Petrol tank for a mower that works on banks of 30° in any direction.

Datum: the middle of the tank's place on its level floor; values run toward the mower's left, aft and up.
- Capacity at least 4.5 l, with no more than 6% out of reach on a 30° bank.
- Room: 220 mm across and 164 mm fore and aft. At the strap, the steel tabs for its feet leave only 160 mm across, from 197 to 203 up. The roof is 242 mm up at 78 aft and rises at about 45° toward the front, to 317.
- Filler neck on top at (27, -29): pilot 43.8 mm, flange 60 mm.
- Fuel tap on top at (0, 2), in a rubber bush for a 14 mm hole and a 4 mm wall. Its dip tube ends 3 mm above the tank's inner floor.
- A strap 25 mm wide crosses the top at 46 aft and must not slip.
- Vibration, sun, petrol.
- 400 a year.

Reach on a slope sets the shape. With the dip tube over the middle of the floor, a 30° tilt strands a wedge of little more than half the width. In a tank 150 mm wide and 156 long that is at worst 0.5 x 81 x 47 x 142 mm, about 0.27 l. A height of 240 mm brings the capacity to about 4.8 l, so under 6% is lost; a low, wide tank would lose far more.

The strap's tabs limit the width, as polyethylene grows by about 2% in petrol. A tank 158 mm wide would have 1 mm to each tab and grow by 1.6 mm a side, so the steel edges would chafe it. At 150 mm it has 5 mm a side, and 3.5 mm is left when it has grown. The padded stops beside its foot have to stand 4 mm further in on each side to suit, which I have asked of the tray's designer.

HDPE stands petrol and welds to the neck's flange. I have it rotationally moulded with a 4 mm wall: the tool is cheap enough for 400 a year, where a blow mould isn't, and the hollow comes without a seam to leak. The process wants round edges, so the outside has 12 mm radii.

A groove 6 mm deep with 45° flanks crosses the top and keeps the strap in place; the slanted flanks also release from the mould. The 44 mm filler hole and the 14 mm outlet are drilled afterwards, which places them better than moulding would.

The model, in CadQuery:

```python
"""Fuel tank, in the mower's coordinates: x left, y aft, z up. The brief's datum lies at (-103, 476, 293)."""

import math
import cadquery as cq

SHEET = 2
PLATE = 3
BAY_X = 217
TRAY_Y = 260
TRAY_Z = 293
FILLER = (-76, 447)
FOAM_FITTED = 4
BATTERY = (166, 125, 175)
BATTERY_Y = TRAY_Y + PLATE
FIREWALL_X = 11
TANK = (150, 156, 240)  # the width leaves 5 to each of the strap's tabs, as the tank grows in petrol
TANK_R = 12
TANK_WALL = 4
OUTLET_Y = 478
FILLER_D = 44
OUTLET_D = 14
STRAP_Y = 522
STRAP_W = 25
STRAP_GROOVE = 6


def symmetric(half):
    """A closed outline from its half at positive x."""
    return [*half, *((-x, y) for x, y in reversed(half))]


FIREWALL_Y = BATTERY_Y + BATTERY[1] + FOAM_FITTED
TANK_AT = ((FIREWALL_X - BAY_X) / 2, FIREWALL_Y + SHEET + FOAM_FITTED + TANK[1] / 2)
TANK_TOP = TRAY_Z + TANK[2]
OUTLET = (TANK_AT[0], OUTLET_Y)


def tank_body(depth):
    """The tank as moulded, depth under its outside."""
    (x, y), (width, length, height) = TANK_AT, TANK
    half, floor = STRAP_W / 2 + 0.2 + depth * math.tan(math.pi / 8), TANK_TOP - STRAP_GROOVE - depth
    groove = (  # the strap lies in a groove
        cq.Workplane("YZ", origin=(x, STRAP_Y, floor))
        .polyline(symmetric([(half, 0), (half + 2 * STRAP_GROOVE, 2 * STRAP_GROOVE)]))
        .close()
        .extrude(width, both=True)
    )
    return (
        cq.Workplane("XY", origin=(x, y, TRAY_Z + height / 2))
        .box(width - 2 * depth, length - 2 * depth, height - 2 * depth)
        .edges()
        .fillet(TANK_R - depth)
        .cut(groove)
    )


outside, inside = tank_body(0), tank_body(TANK_WALL)
tank = (  # tall and narrow, so that the fuel stays over the pick-up on a bank
    outside.cut(inside)
    .copyWorkplane(cq.Workplane("XY", origin=(0, 0, TANK_TOP)))
    .pushPoints([FILLER])
    .hole(FILLER_D, TANK_WALL)
    .pushPoints([OUTLET])
    .hole(OUTLET_D, TANK_WALL)
)

result = tank
```
